- Carries and drives one wheel of an indoor robot. Each robot has two, so 4 are needed a year.
- Datum: outer face of the wheel carrier, z outward along the axis.
- Two 6805 bearings (25 × 37 × 7) sit at z −49 to −42 and −2 to 5, with a 40 mm spacer between their inner rings.
- A toothed pulley, 25 bore, fills z 11 to 27. The wheel's hub, 25 bore, fills z 27 to 45. Both have an 8 mm keyway.
- An end washer with an M8 screw clamps each end of the stack.
- Peak torque is 25 N m. The wheel's middle is at z 50.5 and may carry 700 N; the belt pulls with up to 524 N at z 19.

Bearings, pulley and wheel are all 25 mm in bore, so the shaft is turned from C45 bar and blackened.

One collar, 28.6 mm across and from z 5 to 11, separates the two stacks. The inner screw clamps bearings and spacer against it from one side, the outer screw pulley and wheel from the other. The ends stop 0.3 and 0.5 mm short of the stacks, so that the washers press on the parts and not on the shaft.

At the outer bearing, wheel and belt bend it with 34 + 9 = 43 N m. Over 1,534 mm³ that is 28 MPa.

A closed keyway, 28 mm long and 4 deep, serves pulley and hub with one key. At peak torque the key pushes with 25 / 0.0125 = 2,000 N. The shortest straight flank, under the pulley, is 9 mm long and 3.3 mm high, so it sees 67 MPa.

CAD program (CadQuery, mm):

```python
"""Axle."""

import cadquery as cq

PITCH = {2: 0.4, 3: 0.5, 4: 0.7, 5: 0.8, 6: 1.0, 8: 1.25}
CORE = {2: 1.6, 3: 2.5, 4: 3.3, 5: 4.2, 6: 5.0, 8: 6.8}
DEEP = {2: 5, 3: 7, 4: 9, 5: 11, 6: 13, 8: 17}     # thread in a blind hole
JOURNAL_PRESS = 0.01


def tap(body, end, size):
    """Threads at their major diameter, blind, with the core hole three pitches deeper."""
    return (
        body
        .faces(end).workplane(origin=(0, 0, 0)).hole(size, DEEP[size])
        .faces(end).workplane(origin=(0, 0, 0)).hole(CORE[size], DEEP[size] + 3 * PITCH[size])
    )


KEY_W, KEY_H, KEY_L, KEY_SUNK = 8, 7, 28, 4       # DIN 6885 key of the wheel axle
HUB_FLANGE = 5
HUB_L = 54
COLLAR_TOP = 11
AXLE_D = 25
WHEEL_WEB = 45
AXLE_ENDS, KEY_Z = (HUB_FLANGE - HUB_L + 0.3, WHEEL_WEB - 0.5), 28


def axle_section():
    r, (low, high), e = (AXLE_D + JOURNAL_PRESS) / 2, AXLE_ENDS, 0.5
    return [(0, high), (r - e, high), (r, high - e), (r, COLLAR_TOP), (r + 1.8, COLLAR_TOP), (r + 1.8, HUB_FLANGE), (r, HUB_FLANGE), (r, low + e), (r - e, low), (0, low)]


def make_axle():
    axle = cq.Workplane("XZ").polyline(axle_section()).close().revolve(360, (0, 0, 0), (0, 1, 0))
    keyway = (
        cq.Workplane("YZ", origin=(AXLE_D / 2 - KEY_SUNK, 0, KEY_Z))
        .slot2D(KEY_L, KEY_W, 90)
        .extrude(KEY_H)
    )
    axle = axle.cut(keyway)
    axle = tap(axle, ">Z", 8)
    return tap(axle, "<Z", 8)


result = make_axle()
```
